The pull on a fibre cable, up to 70 N, must go from its aramid yarn into the connector's body and never into the glass; this part makes that joint. Taking the rear end of the body's post as datum, the post is 3.7 mm in diameter, grooved, and reaches 4.3 forward; the yarn is spread over it, and the cable's 2.0 jacket begins 0.3 behind. A soft boot snaps over the joint and needs a front edge to catch on, with at least 0.5 of bare post before it. A rigid sleeve with a 4.65 bore must slide back over the joint to 0.8 ahead of the datum, and an adhesive-lined tube, which shrinks from 3.2 to as little as 1.6, seals the rear end to the jacket. 400,000 a year, fitted by hand.

It has to be squeezed on once and stay there, so it is turned from soft aluminium, deburred to spare yarn and jacket, and crimped in place. A sleeve turned to its crimped bores of 3.7 and 1.85 mm would not go on over the yarn or the jacket, so the model is of the blank. Its bores of 4.0 and 2.2 mm leave 0.15 mm all round the post for the yarn and 0.1 mm round the jacket, and its outsides of 4.65 and 2.85 mm keep about the same section of metal. At 4.65 mm the blank would bind in the rigid sleeve, which can slide back over it only after crimping. The sizes that follow are those after crimping.

The front part clamps the yarn over 3.6 mm of post and leaves 0.7 mm bare for the boot's lip. At 4.4 mm outside it passes through the 4.65 mm bore. Its wall is 0.35 mm, a section of π/4 × (4.4² − 3.7²) = 4.5 mm², so even the full 70 N would be only 16 MPa.

Behind the post it steps down to a tail of 2.6 mm, which ends 3.2 mm behind the datum. The tail's bore is 1.85 mm: it squeezes the jacket by 0.15 mm and holds it while the yarn takes the pull. The shrink tube fits over this tail, and a 0.3 mm chamfer eases the step for the boot.

The model, in CadQuery:

```python
"""Crimp sleeve, the blank as turned. Its front points to +X, and the datum, the rear end of the post, is at x = POST_X."""

import cadquery as cq

POST_X = -36.8
BORE_D, TAIL_BORE = 4.0, 2.2  # crimped to 3.7 and 1.85
CRIMP_X, CRIMP_D, CRIMP_STEP, CRIMP_LEAD, CRIMP_TAIL_D, CRIMP_END = -33.2, 4.65, -37.6, 0.3, 2.85, -40  # outsides crimped to 4.4 and 2.6


def turned(points):
    """Revolves an outline of (x, diameter) about the X axis."""
    return cq.Workplane("XY").polyline([(x, d / 2) for x, d in points]).close().revolve(360, (0, 0), (1, 0))


result = turned([(CRIMP_X, BORE_D), (CRIMP_X, CRIMP_D), (CRIMP_STEP + CRIMP_LEAD, CRIMP_D), (CRIMP_STEP, CRIMP_D - 2 * CRIMP_LEAD),
                 (CRIMP_STEP, CRIMP_TAIL_D), (CRIMP_END, CRIMP_TAIL_D), (CRIMP_END, TAIL_BORE), (POST_X - 0.5, TAIL_BORE), (POST_X, BORE_D)])
```
